A belt-driven countershaft runs above and behind a flail head, and this piece holds its inner bearing on the head; 200 are made a year. Rearward and up from the rotor axis, the shaft is at (330, 230), the head's shell falls from a fold at (106, 239) to (248, 142) and then drops straight down, and a 50 mm square cross tube lies against it with its top at 62 up, from 248 to 298 rearward. The bearing has a 108 mm square flange with four M10 bolts on an 83 mm square, a fixed 48 mm tube round the shaft is welded in here, and the belt pulls with 1.8 kN across the shaft in a direction that turns as the head rises.

The pull always lies across the shaft but turns with the head, so the bracket should be stiff in every direction of one plane. A flat plate square to the shaft does that without folds or ribs. I laser-cut it from 6 mm S235, weld it on and powder coat it with the head.

Its outline wraps three points: a 76 mm radius round the shaft, the shell's fold, and the cross tube. The lower edge is cut to the shapes of shell and tube, so it locates itself and takes a long weld: about 260 mm on the shell and 48 mm on the tube. Standing on the tube alone would leave a narrow foot 168 mm below the shaft.

The 76 mm radius covers the bearing's flange and leaves 12 mm of plate outside the 11 mm bolt holes. The 48.4 mm bore centres the shaft tube for its weld.

The part in OpenSCAD (millimetres):

```openscad
// Countershaft bracket.

$fn = 192;

HEAD_PIVOT = [330, 230];
SHELL_T = 2.5;
LIP_Y = -315;
LIP_EDGE = -62;
SHELL = [[248, -5], [248, 142], [106, 239], [-100, 239], [-277, 106], [LIP_Y, -22], [LIP_Y, LIP_EDGE]];
SHELL_R = 4;
CROSS_TUBE = 50;
CROSS_WALL = 2.5;
CROSS_Z = 37;
UCF206_BOLTS = 83;
BRACKET_T = 6;
SHAFT_TUBE_D = 48;
CLEAR_M10 = 11;
eps = 0.01;

CROSS_Y = SHELL[0][0] + CROSS_TUBE / 2;

module rounded(r) {
    offset(r = r) offset(delta = -r) children();
}

// The shell and the cross tube, which the bracket is cut to sit on.
module head_section() {
    rounded(SHELL_R + SHELL_T)
        polygon(SHELL);
    translate([CROSS_Y - CROSS_TUBE / 2, CROSS_Z])
        rounded(CROSS_WALL)
            square([2 * CROSS_TUBE, CROSS_TUBE], center = true);
}

module bracket() {
    difference() {
        linear_extrude(BRACKET_T)
            hull() {
                translate(HEAD_PIVOT) circle(76);
                translate(SHELL[2]) circle(11);
                translate([CROSS_Y, CROSS_Z + CROSS_TUBE / 2]) circle(18);
            }
        translate([0, 0, -eps])
            linear_extrude(BRACKET_T + 2 * eps) {
                head_section();
                translate(HEAD_PIVOT) {
                    circle(SHAFT_TUBE_D / 2 + 0.2);
                    for (x = [-1, 1], y = [-1, 1])
                        translate([x, y] * UCF206_BOLTS / 2)
                            circle(d = CLEAR_M10);
                }
            }
    }
}

bracket();
```
